An index plunger keeps a drone's cargo box from sliding forward off its rails, and needs a mounting block under the belly. If the parachute opens with the aircraft nose-down, the 11.35 kg box pulls on the pin with 1,100 N, along the aircraft.

Datum is the rail's outer side; distances run outboard. The plunger's axis lies across the aircraft, 19.5 mm below the belly. It has an M10 × 1 thread, 17 mm long under its hexagon, with a pin that stands out 5 mm beyond it, and enters from outboard. The runner it locks has its face 5.3 mm inboard of the datum, and the plunger's body must not touch it.

The belly is 3.5 mm thick and has two 4.5 mm holes, 20 mm apart along the aircraft and 6.5 mm outboard, centred over the plunger. M4 × 10 screws come from above. Wet and dusty. One per aircraft, 100 a year.

Everything follows from the plunger's reach. A block 12 mm thick, standing 0.5 mm off the rail, puts the end of the 17 mm thread 0.8 mm short of the runner. The M10 thread then bears over nearly the full 12 mm.

I choose 6061-T6 because the pull would strain threads in plastic. The outline is laser-cut from plate; then the M10 × 1 hole is tapped, and two M4 holes are drilled and tapped from above, 8 mm deep. The screws reach 6.5 mm into them.

Round the plunger 3 mm of metal is enough. Toward the belly the block widens to 30 mm, because the pull tries to tip it: 1,100 N × 19.5 mm, held by the far screw 25 mm from the block's edge, is about 860 N. The pull also acts some 14 mm inboard of the screws, so each takes 1,100 × 14 / 20 = 770 N sideways besides its 550 N along the aircraft. M4 screws carry all this together.

CAD program (build123d, mm):

```python
"""Plunger block. The origin is on the plunger's axis, in the face beside the rail, 0.5 mm outboard of the datum; x runs along the aircraft, y up, z outboard."""

from build123d import *

BELLY_Z = -71
PLUNGER_Z = -90.5
PLUNGER_THREAD = (10, 17)
HANGER_T, HANGER_W, HANGER_WALL, HANGER_SCREW_PITCH = 12, 30, 3, 20  # thickness, width at the belly, metal round the plunger, pitch of the M4 holes
TAP_DEPTH, UNIT_TAP_DEPTH = 10, 8  # depth of the block's full-width top, and of its M4 holes
DOWN = (Align.CENTER, Align.CENTER, Align.MAX)
SIDES = (1, -1)


def mirrored(points):
    """The right half of a figure, then its left half."""
    return [*points, *((-x, y) for x, y in reversed(points))]


def cut_holes(points, d):
    with Locations(*points):
        Circle(d / 2, mode=Mode.SUBTRACT)


def bore(places, d, depth, above=0):
    """Holes that run down from each place, cut from the open part."""
    with Locations(*(place * Pos(0, 0, above) for place in places)):
        Cylinder(d / 2, depth + above, align=DOWN, mode=Mode.SUBTRACT)


def facing(point, normal):
    return Location(Plane(point, z_dir=normal))


def pair(pitch, along_y=False):
    return [(0, s * pitch / 2) if along_y else (s * pitch / 2, 0) for s in SIDES]


HANGER_DROP = BELLY_Z - PLUNGER_Z
HANGER_TAPS = [facing((x, HANGER_DROP, HANGER_T / 2), (0, 1, 0)) for x, _ in pair(HANGER_SCREW_PITCH)]
thread_d = PLUNGER_THREAD[0]

radius = thread_d / 2 + HANGER_WALL
with BuildPart() as block:
    with BuildSketch():
        Polygon(*mirrored([(radius, 0), (HANGER_W / 2, HANGER_DROP - TAP_DEPTH), (HANGER_W / 2, HANGER_DROP)]), align=None)
        Circle(radius)
        cut_holes([(0, 0)], thread_d)
    extrude(amount=HANGER_T)
    bore(HANGER_TAPS, 4, UNIT_TAP_DEPTH)

result = block.part
```
